- Insert with both seats of a tiny 3/2 pilot valve, pressed into a steel core.
- Pocket: 2.4 mm diameter, 2.0 deep, open below. At its inner end a 1.4 mm bore leads to the vent.
- Below, a 1.5 mm steel ball, pushed up by a spring, shuts off supply air at up to 8 bar.
- From above, a needle with a 0.3 mm tip reaches through and pushes the ball down 0.2 mm. Its 90° cone then shuts the vent.
- Between the seats, air leaves through one 0.7 mm cross hole in the core, 1.0 mm from the pocket's mouth.
- The coil can spare only about 0.2 N against the air on the ball.
- Assemblers can't see which way round so small a part lies.
- 220,000 a year.

The weak coil fixes the orifice. At 0.5 mm it has 0.196 mm², so 8 bar holds the ball with 0.16 N, and the 0.3 mm needle tip still leaves room for air.

The insert is the same from both ends: a cylinder 2.0 mm long with the orifice right through, whose two rims are the seats. Either end can go in first. A waist 0.7 mm wide and 1.8 mm in diameter runs round the middle, and a 0.6 mm hole crosses it, so air finds the core's outlet however the part is turned.

TPU is soft enough to seal on a plain ball and cone. The outside is moulded at 2.48 mm, 0.08 mm over the pocket, so it holds and seals by its own press fit.

Two mould slides form the waist and outlet, which keeps parting lines off the seats.

The part in build123d (millimetres):

```python
"""Seat. A soft insert, pressed into the core either way up: the ball shuts it from below and the needle from above; the outlet lies between. The pocket's mouth is at z = 4.6."""

from build123d import *

GROOVE_W = 1.3
SEAT_Z, OUTLET_Z, VENT_SEAT_Z, ORIFICE, OUTLET_D = 4.6, 5.6, 6.6, 0.5, 0.6
SEAT_D, SEAT_WAIST = 2.4, 1.8
CROSS_D = 0.7
CUT = Mode.SUBTRACT
LEFT = (-1, 0, 0)
ON_BASE = (Align.CENTER, Align.CENTER, Align.MIN)


def rod(at, way, d, length, mode=Mode.ADD):
    with Locations(Plane(at, z_dir=way)):
        Cylinder(d / 2, length, align=ON_BASE, mode=mode)


def hole(at, way, d, depth):
    rod(at, way, d, depth, CUT)


def turned(*outline):
    """An outline of (diameter, z) revolved about z."""
    with BuildPart() as piece:
        with BuildSketch(Plane.XZ):
            Polygon(*[(d / 2, z) for d, z in outline], align=None)
        revolve(axis=Axis.Z)
    return piece.part


def groove(outside, root, z, width=GROOVE_W):
    return [(outside, z - width / 2), (root, z - width / 2), (root, z + width / 2), (outside, z + width / 2)]


outside = SEAT_D + 0.08
with BuildPart() as seat:
    add(turned((ORIFICE, SEAT_Z), (outside, SEAT_Z), *groove(outside, SEAT_WAIST, OUTLET_Z, CROSS_D), (outside, VENT_SEAT_Z), (ORIFICE, VENT_SEAT_Z)))
    hole((SEAT_D, 0, OUTLET_Z), LEFT, OUTLET_D, 2 * SEAT_D)

result = seat.part
```
